The middle piece of a robot's wrist, between the forearm's fork and the palm. Left and right arms use the same piece. Datum: the pitch axis (y), x toward the hand, z to the back of the hand.
- Fork: inner faces at y ±21, each with a 3 x 10 x 4 bearing and an M3 x 12 screw as axle. Travel ±45°.
- Palm: turns ±20° about an axis parallel to z at x 22, on lugs whose outer faces lie at z ±15.5. A 3 x 10 steel pin holds each lug, through a 3 x 10 x 4 bearing in the lug; this piece holds the lower pin.
- Wrist cap: holds the upper pin and is screwed on at x 6, y ±16.2.
- Pitch cord: 0.8 mm, at y 19.7 on one side (the other side on the other arm), lever 13 mm, both ends fixed here.
- Two yaw cords cross the pitch axis at y ±10.2. With the hand straight, they come down to it from holes in the forearm at x -15, y ±5.8, z 16.
- Nine 2 mm tubes and a lead pass through the middle.
- Cord pull: 490 N at stall.
- 40 a year.

The middle has to stay open for the tubes, so I build a frame: two side walls 5.4 mm thick on a 6 mm bottom plate. The cap closes the top once the palm is in place. Sintered PA12 would give the pockets and cord holes without supports, but the yaw cords' eyes need aluminium.

Each side wall carries a drum on its outer face, 25.2 mm across, which puts the cord's middle at 13 mm. A flange keeps the cord from running inward. Both cord ends enter a hole in the drum and are knotted behind the flange. One arm uses the left drum, the other the right, so there is only one piece to stock.

The axle screws need steel threads. A slot in each wall takes an M3 nut from behind and keeps it from turning.

The yaw cords pass through flared eyes right on the pitch axis, so pitching the hand hardly changes their length. In PA12 they would be too weak for a stalled yaw servo. With the hand bent back 45° a cord turns about 90° in its eye and loads it with 490 x 1.41 = 690 N, 1.8 mm out from the wall, on a stub of 4 x 6 mm: about 90 MPa of bending, where sintered PA12 breaks near 48, and the nut slot lies right behind. A taller eye would help little, as the load stays near the hole, and it would stand in the way of the outer tubes when the hand is bent back. So the piece is made of laser-melted aluminium (AlSi10Mg), which yields near 230 MPa, 2.5 times that stress. It weighs 38 g, against 14 in PA12. The supports are cut away and the mouths of the eyes polished.

The cap's screw holes are drilled 1.6 mm and tapped M2. Two M2 x 10 pan-head screws hold the cap: they pass through its 5 mm and have 4.4 mm of thread in the wall. The yaw pin's hole is reamed to 2.99 mm, which gives an m6 pin a press of 0.012 to 0.018 mm.

The yaw pin's blind hole is 5 mm deep and reamed, leaving 1 mm of plate behind it.

The model, in FreeCAD:

```python
"""Wrist cross, of laser-melted AlSi10Mg. Has a drum on each side, so that it serves both arms."""

import FreeCAD as App
import Part
from FreeCAD import Vector

BOTH = (-1, 1)
WRIST_GAP = 22  # wrist pitch axis to wrist yaw axis
GAP = 0.5  # between prints that turn on each other
TIGHT = 0.01  # on the diameter, where the yaw pin is pressed into reamed aluminium
LEAD_IN = 0.4
M2 = (2, 2.5, 1.6, 4.8)  # diameter, clearance hole, hole to be tapped, room for the head
SCREW_L = 10
M3_NUT_TRAP = 5.7
CORD_D = 0.8
TENDON_HOLE = 1.2
WRIST_CHEEK = (21, 27.5)  # inner and outer face
CROSS_IN, CROSS_OUT, CROSS_TOP = 13.5, 18.9, 17  # faces of the side walls
CROSS_LOW, CROSS_HIGH = 16, 22  # faces of the plates
CROSS_OUTLINE = [(6, 11), (2, 13), (2, CROSS_OUT), (6.5, CROSS_OUT), (9, 24), (16, 24), (30, 18)]
CROSS_SCREWS = [(6, s * 16.2) for s in BOTH]
PITCH_LEVER = 13  # the pitch cord lies on a drum of the cross
YAW_EYE = 10.2
PIN_D = 3
WRIST_PIN_L = 10


def block(x0, x1, y0, y1, z0, z1):
    return Part.makeBox(abs(x1 - x0), abs(y1 - y0), abs(z1 - z0), Vector(min(x0, x1), min(y0, y1), min(z0, z1)))


def disc(d, a, b, x=0, z=0):
    """A cylinder along Y from a to b."""
    start = Vector(x, min(a, b), z)
    # turned so that the seam of the flange lies inside the side wall
    return Part.makeCylinder(d / 2, abs(b - a), start, Vector(0, 1, 0)).rotated(start, Vector(0, 1, 0), 25)


def prism(points, way):
    """A closed outline, extruded."""
    return Part.Face(Part.makePolygon(points + points[:1])).extrude(way)


def turned(profile, at, axis=Vector(0, 0, 1)):
    """A profile of (radius, place along the axis), revolved."""
    points = [Vector(r, 0, h) for r, h in profile]
    solid = Part.Face(Part.makePolygon(points + points[:1])).revolve(Vector(0, 0, 0), Vector(0, 0, 1), 360)
    solid.Placement = App.Placement(at, App.Rotation(Vector(0, 0, 1), axis))
    return solid


def mirrored_outline(half):
    return half + [(u, -v) for u, v in reversed(half)]


def screw_hole(place, size, grip, length=SCREW_L, above=60):
    """For a screw whose head bears at place: room for the driver, clearance through the grip, then the hole to be tapped.
    It goes 2 mm past the screw's end, for the tap's lead."""
    _, clear, core, head = (d / 2 for d in size)
    steps = [(0, above), (head, above), (head, 0), (clear, 0), (clear, -grip - 0.1), (core, -grip - 0.6), (core, -length - 2),
             (0, -length - 2)]
    return turned(steps, place)


def bore(place, d, depth):
    """A blind hole down from place, with a lead-in."""
    r = d / 2
    return turned([(0, 0.1), (r + LEAD_IN, 0.1), (r, 0.1 - LEAD_IN), (r, -depth), (0, -depth)], place)


CROSS_SCREW_SEATS = [Vector(x, y, CROSS_HIGH) for x, y in CROSS_SCREWS]


def fairlead(a, b, y):
    """A hole along X for a cord that bends at its mouths."""
    r = TENDON_HOLE / 2
    profile = [(0, a), (r + 0.7, a), (r + 0.2, a + 0.4), (r, a + 1.2), (r, b - 1.2), (r + 0.2, b - 0.4), (r + 0.7, b), (0, b)]
    return turned(profile, Vector(0, y, 0), Vector(1, 0, 0))


def wrist_plate():
    """The yaw pin, with its bearing on it, is pressed into this blind hole."""
    outline = [Vector(x, y, -CROSS_HIGH) for x, y in mirrored_outline(CROSS_OUTLINE)]
    plate = prism(outline, Vector(0, 0, CROSS_HIGH - CROSS_LOW))
    corners = [e for e in plate.Edges if e.BoundBox.ZLength > 1]
    plate = plate.makeFillet(1.5, corners)
    return plate.cut(bore(Vector(WRIST_GAP, 0, -CROSS_LOW), PIN_D - TIGHT, WRIST_PIN_L / 2))


drum, cheek = PITCH_LEVER - CORD_D / 2, WRIST_CHEEK[0]
part = wrist_plate()
for s in BOTH:
    wall = [(-7, -5), (3, -CROSS_LOW), (10, -CROSS_LOW), (10, CROSS_TOP), (3, CROSS_TOP), (-7, 5)]
    part = part.multiFuse([
        prism([Vector(x, s * CROSS_IN, z) for x, z in wall], Vector(0, s * (CROSS_OUT - CROSS_IN), 0)),
        disc(2 * drum + 3.4, s * (CROSS_OUT - 2), s * CROSS_OUT),
        disc(2 * drum, s * CROSS_OUT, s * (cheek - GAP)),
        disc(5.2, s * CROSS_IN, s * cheek),
        block(-7, 5, s * (CROSS_IN - 1.5), s * CROSS_IN, -5, 5),
        block(-0.6, 3.4, s * (YAW_EYE - 2.3), s * CROSS_IN, -3, 3),
    ]).removeSplitter()
    part = part.cut([
        fairlead(-0.6, 3.4, s * YAW_EYE),
        disc(3.2, s * (CROSS_IN - 1), s * cheek),
        block(-9, 3.3, s * (CROSS_IN + 0.3), s * (CROSS_IN + 3), -M3_NUT_TRAP / 2, M3_NUT_TRAP / 2),
    ])
    # both ends of the pitch cord go in here, and are knotted behind the flange
    part = part.cut([
        disc(2, s * CROSS_IN, s * cheek, drum - 1.4),
        block(drum - 1.4, drum + 1, s * CROSS_OUT, s * cheek, -1, 1),
    ])
part = part.cut([screw_hole(place, M2, CROSS_HIGH - CROSS_TOP) for place in CROSS_SCREW_SEATS])

result = part.removeSplitter()
Part.show(result)
```
